Three motors in a small show robot, for shoulder, wrist and water pump, each turn a 40-tooth acetal wheel at 40:1 through a worm, and the wheel must not be able to drive the motor back. The wheel has straight teeth of module 0.5, thinned by 0.06 mm for backlash, a 20° pressure angle, a profile shift of −0.3 and a 4 mm face; measured from the motor's face, its axis crosses 11 mm along the shaft and 12.85 mm to the side, the motor's boss ends at 2 mm or less, and the 2 mm shaft, knurled to 2.04 mm, ends at 9 or 10 mm. The worm runs indoors at up to 12,000 rpm with up to 8.5 N along its axis, and three are needed a year.

A ratio of 40:1 on 40 teeth means a single thread, with a lead of π × 0.5 = 1.57 mm. The centre distance leaves a pitch diameter of 6 mm, so the lead angle is 4.8°. Brass on acetal, with friction near 0.15, holds up to about 8.5°, and the wheel cannot drive back.

I turn it from brass C360, which cuts a clean small thread and runs well against acetal. The outside is 7 mm and the groove 1.125 mm deep, which leaves 1.4 mm of wall over the shaft. The 2.0 mm bore is pressed onto the 2.04 mm knurl, with a small lead-in to start it straight.

The worm is 12 mm long. Set 3 mm from the motor's face it clears the boss by at least 1 mm, grips 6 or 7 mm of shaft and reaches 4 mm past the wheel's axis.

CAD program (build123d, mm):

```python
"""Worm; z = 0 is its end toward the motor, 3 mm from the motor's face."""

import math
from collections import namedtuple
from build123d import *

ADD = Mode.ADD
CUT = Mode.SUBTRACT
MOTOR_SHAFT = 2
Gear = namedtuple("Gear", "module teeth shift")
FIRST_WHEEL = Gear(0.5, 40, -0.3)
PRESSURE_ANGLE = 20
WORM_D, WORM_L, WORM_START, WORM_REACH, WORM_SLACK = 6, 12, 3, 11, 0.02  # reach: from the motor's face to the wheel's axis
WORM_LEAD = math.pi * FIRST_WHEEL.module


def posts(d, spots, zs, mode=ADD, on=Plane.XY):
    """Round bosses or holes at these spots."""
    with BuildSketch(on.offset(min(zs))) as outline:
        with Locations(*spots):
            Circle(d / 2)
    extrude(outline.sketch, abs(zs[1] - zs[0]), on.z_dir, mode=mode)


def turned(profile, mode=ADD, on=Plane.XY):
    """A (radius, z) profile revolved about that plane's z."""
    with BuildSketch(Plane(on.origin, x_dir=on.x_dir, z_dir=-on.y_dir)) as outline:
        Polygon(*profile, align=None)
    revolve(outline.sketch, Axis(on.origin, on.z_dir), mode=mode)


def bore(d, at, mouth, floor, on=Plane.XY, lead=0.4):
    """A bore with a lead-in chamfer at its mouth."""
    way = math.copysign(1, floor - mouth)
    turned([(0, mouth), (d / 2 + lead, mouth), (d / 2, mouth + way * lead), (d / 2, floor), (0, floor)], CUT, Plane(on.location * Pos(*at, 0)))


ORIGIN = [(0, 0)]


def worm_groove():
    """Depth, and widths at the root and the tip, of the worm's groove."""
    module, slope = FIRST_WHEEL.module, 2 * math.tan(math.radians(PRESSURE_ANGLE))
    at_pitch = WORM_LEAD / 2 + WORM_SLACK
    return 2.25 * module, at_pitch - 1.25 * module * slope, at_pitch + module * slope


outside = WORM_D / 2 + FIRST_WHEEL.module
depth, narrow, wide = worm_groove()
over = 0.1 * math.tan(math.radians(PRESSURE_ANGLE))
with BuildPart() as turn:
    with BuildSketch(Plane.XZ):
        Polygon((outside - depth, -narrow / 2), (outside + 0.1, -wide / 2 - over), (outside + 0.1, wide / 2 + over), (outside - depth, narrow / 2), align=None)
    sweep(path=Edge.make_helix(WORM_LEAD, WORM_LEAD, outside), is_frenet=True)
with BuildPart() as worm:
    posts(2 * outside, ORIGIN, (0, WORM_L))
    for k in range(-6, 4):
        with Locations((0, 0, WORM_REACH - WORM_START + k * WORM_LEAD)):
            add(turn.part, mode=CUT)
    bore(MOTOR_SHAFT, (0, 0), 0, WORM_L, lead=0.2)

result = worm.part
```
